- Middle gear of a small three-stage reducer: takes drive from one gear and passes it on at 3.875:1.
- Datum: fixed steel pin, 5 mm across; z = 0 at the rear thrust boss (radius 4.3). The front thrust boss faces it at z 20.6. Needs about 0.4 float.
- Input: acetal pinion, 11 teeth, module 1.25, 25 degrees, shift +0.2, centres 32.5, z −1.1 to 7.2; ratio 3.73, backlash 0.25.
- Output, on the opposite side: acetal wheel, 31 teeth, module 2, 25 degrees, shift −0.4, centres 39, z 7.5 to 20.7; backlash 0.3.
- Room: housing ribs, a motor shaft and the input pinion's own wheel (radius 24.9) reach up to z −1.1. A fixed shoulder of radius 11.1 stands round the output axis. The output wheel's flange, radius 34, turns over the pinion from z 20.7.
- Stall torque 2.0 N m; 613 rpm free; both directions.
- Grease, damp air.
- Quantity: 200,000 a year.

Both mating gears are acetal, so this one is PA6: unlike plastics wear less against each other. Damp PA6 is softer, so the teeth need a stall test. It also swells: moulded dry to the drawn sizes, the wheel grows by about 1% at 4% water, and 2 × 0.26 × tan 25° = 0.24 mm of the input's 0.25 mm backlash is gone. So the drawn sizes hold at 50% humidity, and the mould is cut for a dry gear about 0.6% smaller. At 4% water the wheel is then about 0.4% over its drawn size, which takes 2 × 0.10 × tan 25° = 0.09 mm of the backlash and leaves 0.16 mm.

The centres fix a 41-tooth wheel and an 8-tooth pinion. The wheel's tip radius of 26.6 mm passes the shoulder by about 1.3 mm. The pinion carries 2.0/0.008 = 250 N. It is solid, with 3.8 mm between tooth root and bore, and shifted +0.4 module to avoid undercut.

The wheel is 7 mm wide, with a 2.2 mm web in the middle, six ribs and a 2.6 mm rim. It is also cored under the pinion, so that no thick mass sinks there.

The 5.2 mm bore has a straight 15 mm land under the pinion's teeth. Below it the bore opens as a funnel that holds grease. Small raised faces take the thrust, with 0.2 mm of float at each end. Three gates lie in dimples on the wheel's back.

CAD program (FreeCAD, mm):

```python
"""Second gear. Here z = 0 is the wheel's back, which stands at z = -0.3 from the brief's datum with the float shared equally.
The sizes hold at 50% humidity: the mould is cut for a dry gear about 0.6% smaller."""

import math
import FreeCAD as App
import Part
from FreeCAD import Vector


def polar(radius, angle, centre=Vector(0, 0, 0)):
    return centre + Vector(radius * math.cos(math.radians(angle)), radius * math.sin(math.radians(angle)), 0)


def lean(height, angle):
    return height * math.tan(math.radians(angle))


def arc(start, middle, end):
    return Part.Arc(start, middle, end).toShape()


def spline(points):
    curve = Part.BSplineCurve()
    curve.interpolate(points)
    return curve.toShape()


def around(shape, count):
    """Equally spaced copies about Z"""
    return Part.makeCompound([shape.rotated(Vector(0, 0, 0), Vector(0, 0, 1), k * 360 / count) for k in range(count)])


class Stage:
    def __init__(self, module, pinion, wheel, pressure, shift, addendum, dedendum, backlash, gain, draft):
        self.module, self.pinion, self.wheel = module, pinion, wheel
        self.pressure, self.shift = pressure, shift
        self.addendum, self.dedendum = addendum, dedendum
        self.backlash, self.gain, self.draft = backlash, gain, draft


WALL = 2.2
RIB = 1.3
FINE_DRAFT = 0.6  # bores, tubes and teeth
POCKET_DRAFT = 1.5
ROOT_R = 0.55  # in inside corners
LEAD_IN = 0.4
POCKET_CORNER = 0.9
MIDDLE_STAGE = Stage(module=1.25, pinion=11, wheel=41, pressure=25, shift=0.2, addendum=0.9, dedendum=1.3, backlash=0.25, gain=-0.05, draft=FINE_DRAFT)
OUTPUT_STAGE = Stage(module=2, pinion=8, wheel=31, pressure=25, shift=0.4, addendum=0.9, dedendum=1.2, backlash=0.3, gain=0.15, draft=FINE_DRAFT)
WHEEL_ADDENDUM = 1  # modules
PIN_D = 5
GEAR_PLAY = 0.2
BOSS_R = 4
FIRST_Z = 1
HUB_PROUD = 0.5
LAYER_GAP = 0.8
FIRST_FACE, SECOND_FACE, OUTPUT_FACE = 5, 7, 13.2
SECOND_Z = FIRST_Z + FIRST_FACE + LAYER_GAP
OUTPUT_Z = SECOND_Z + SECOND_FACE + LAYER_GAP
FLANGE_Z = OUTPUT_Z + OUTPUT_FACE
SECOND_TOP = FLANGE_Z - LAYER_GAP
HUB_R, RIM, WEB_RING, PINION_LAND, GEAR_RIBS = 4.4, 2.6, 1.8, 0.7, 6
SECOND_HUB_SUNK = 1
BOSS_ROOM = 1
BORE_LAND = 15  # the longest that two cores form without draft
GATES, GATE_D, GATE_POST_D, DIMPLE_D, DIMPLE_H = 3, 1.5, 4, 3, 0.6  # on the back of each wheel


def section(*corners):
    """Half a section through Z, from (radius, z) corners, to be revolved."""
    points = [Vector(radius, 0, z) for radius, z in corners]
    return Part.Face(Part.makePolygon(points + points[:1]))


def tip_and_root(stage, pinion):
    module, count = stage.module, stage.pinion if pinion else stage.wheel
    shift, addendum = (stage.shift, stage.addendum) if pinion else (-stage.shift, WHEEL_ADDENDUM)
    return module * (count / 2 + shift + addendum), module * (count / 2 + shift - stage.dedendum)


def tooth_outline(stage, pinion, facing, z=0.0, inset=0.0):
    """Involute teeth with full round roots. A pinion turns a tooth, a wheel a gap, toward the angle facing."""
    module, count, backlash = stage.module, stage.pinion if pinion else stage.wheel, stage.backlash
    pressure, step = math.radians(stage.pressure), 360 / count
    pitch_r = module * count / 2
    base_r = pitch_r * math.cos(pressure)
    tip_r, root_r = (radius - inset for radius in tip_and_root(stage, pinion))
    thickness = (module * math.pi - backlash) / 2 + (1 if pinion else -1) * (2 * stage.shift * module * math.tan(pressure) + stage.gain)

    def roll(radius):
        return math.acos(min(base_r / radius, 1))

    def half_angle(radius):
        return math.degrees(thickness / (2 * pitch_r) - inset / base_r + math.tan(pressure) - pressure - math.tan(roll(radius)) + roll(radius))

    def root_under(radius):
        """The bottom of the round that leaves both flanks of a gap at that radius, tangent to them."""
        gap = math.radians(step / 2 - half_angle(radius))
        return radius * (math.cos(gap) - math.sin(gap) * math.tan(math.pi / 4 - (gap + roll(radius)) / 2))

    foot_r = min((root_r + module * k / 200 for k in range(200)), key=lambda radius: abs(root_under(radius) - root_r))
    radii = [foot_r + (tip_r - foot_r) * (k / 4) ** 1.5 for k in range(5)]
    first = facing if pinion else facing + step / 2
    centre = Vector(0, 0, z)
    edges = []
    for k in range(count):
        middle = first + k * step
        rising = [polar(radius, middle - half_angle(radius), centre) for radius in radii]
        falling = [polar(radius, middle + half_angle(radius), centre) for radius in reversed(radii)]
        edges += [
            spline(rising),
            arc(rising[-1], polar(tip_r, middle, centre), falling[0]),
            spline(falling),
            arc(falling[-1], polar(root_r, middle + step / 2, centre), polar(foot_r, middle + step - half_angle(foot_r), centre)),
        ]
    return Part.Wire(edges)


def toothed_disc(stage, pinion, facing, bottom, top):
    """Pinions narrow upward and wheels downward, so that drafted flanks meet along their whole width."""
    inset = lean((top - bottom) / 2, stage.draft) * (1 if pinion else -1)
    return Part.makeLoft([tooth_outline(stage, pinion, facing, bottom, -inset), tooth_outline(stage, pinion, facing, top, inset)], True, True)


def sector(inner, outer, z, inset):
    """The room between two neighbouring ribs of a wheel."""
    inner, outer = inner + inset, outer - inset
    side, corner = RIB / 2 + inset, POCKET_CORNER - inset
    pitch = 360 / GEAR_RIBS
    axis = Vector(0, 0, z)

    def across(point):
        """The same point at the other rib"""
        c, s = math.cos(math.radians(pitch)), math.sin(math.radians(pitch))
        return Vector(point.x * c + point.y * s, point.x * s - point.y * c, point.z)

    # Each rounded corner runs from the rib to the circle
    corners = []
    for radius, centre_r, middle in ((inner, inner + corner, 225), (outer, outer - corner, -45)):
        angle = math.degrees(math.asin((side + corner) / centre_r))
        centre = polar(centre_r, angle, axis)
        corners.append((Vector(centre.x, side, z), polar(corner, middle + angle / 2, centre), polar(radius, angle, axis)))
    near, far = corners
    near_across, far_across = [across(p) for p in near], [across(p) for p in far]
    return Part.Wire([
        Part.LineSegment(near[0], far[0]).toShape(),
        arc(*far),
        arc(far[2], polar(outer, pitch / 2, axis), far_across[2]),
        arc(*reversed(far_across)),
        Part.LineSegment(far_across[0], near_across[0]).toShape(),
        arc(*near_across),
        arc(near_across[2], polar(inner, pitch / 2, axis), near[2]),
        arc(*reversed(near)),
    ])


def pockets(inner, outer, z, depth):
    """The ring of pockets between a wheel's ribs, open at z."""
    pocket = Part.makeLoft([sector(inner, outer, z, 0), sector(inner, outer, z + depth, lean(depth, POCKET_DRAFT))], True, True)
    pocket = pocket.makeFillet(ROOT_R, [e for e in pocket.Edges if e.CenterOfMass.z > z + depth - 0.01])
    return around(pocket, GEAR_RIBS)


def web_radii(wheel_stage, pinion_stage):
    """Where a compound gear's web leaves the ring under its pinion, and where it meets the rim."""
    return tip_and_root(pinion_stage, True)[0] + PINION_LAND, tip_and_root(wheel_stage, False)[1] - RIM


def gate_radius(wheel_stage, pinion_stage):
    """A compound gear is fed through the ring under its pinion."""
    return web_radii(wheel_stage, pinion_stage)[0] - WEB_RING / 2


def gate_posts(radius, height):
    """Posts on the ribs, clear of every running face, and a dimple in each that hides the gate's pip even at its longest"""
    place = Vector(radius, 0, 0)
    post = Part.makeCone(GATE_POST_D / 2, GATE_POST_D / 2 + lean(height, FINE_DRAFT), height, place)
    dimple = Part.makeCone(DIMPLE_D / 2, DIMPLE_D / 2 - DIMPLE_H / 3, DIMPLE_H, place)
    dimple = dimple.cut(Part.makeCylinder(GATE_D / 2, DIMPLE_H, place))
    return around(post, GATES), around(dimple, GATES)


def compound_gear(wheel_stage, wheel_facing, face, pinion_stage, height, sunk):
    """A ribbed wheel on z = 0 with the next stage's solid pinion on top, whose tooth faces +Y"""
    ring, rim = web_radii(wheel_stage, pinion_stage)
    recess, bore = (face - WALL) / 2, (PIN_D + GEAR_PLAY) / 2
    bottom, top = sunk - HUB_PROUD, height + HUB_PROUD
    land_z = max(bottom + LEAD_IN, top - BORE_LAND)
    gear = toothed_disc(wheel_stage, False, wheel_facing, 0, face)
    # The web lies in the middle, and is cored out under the pinion
    back = pockets(ring, rim, 0, recess)
    gear = gear.cut(back)
    gear = gear.cut(back.mirror(Vector(0, 0, face / 2), Vector(0, 0, 1)))
    gear = gear.cut(pockets(HUB_R, ring - WEB_RING, 0, face - WALL))
    gear = gear.cut(Part.makeCone(HUB_R + BOSS_ROOM + lean(sunk, POCKET_DRAFT), HUB_R + BOSS_ROOM, sunk))
    posts, dimples = gate_posts(gate_radius(wheel_stage, pinion_stage), face - WALL)
    gear = gear.fuse(posts).removeSplitter()
    gear = gear.cut(dimples)
    gear = gear.fuse(toothed_disc(pinion_stage, True, 90, face, height)).removeSplitter()
    # Thrust faces, and the bore: a funnel that holds grease, then a straight land under the tooth loads
    for z in (bottom, height):
        gear = gear.fuse(Part.makeCylinder(BOSS_R, HUB_PROUD, Vector(0, 0, z))).removeSplitter()
    hole = section((0, bottom), (bore + LEAD_IN, bottom), (bore, land_z), (bore, top), (0, top))
    return gear.cut(hole.revolve(Vector(0, 0, 0), Vector(0, 0, 1), 360)).removeSplitter()


result = compound_gear(MIDDLE_STAGE, 270, SECOND_FACE, OUTPUT_STAGE, SECOND_TOP - SECOND_Z, SECOND_HUB_SUNK)
Part.show(result)
```
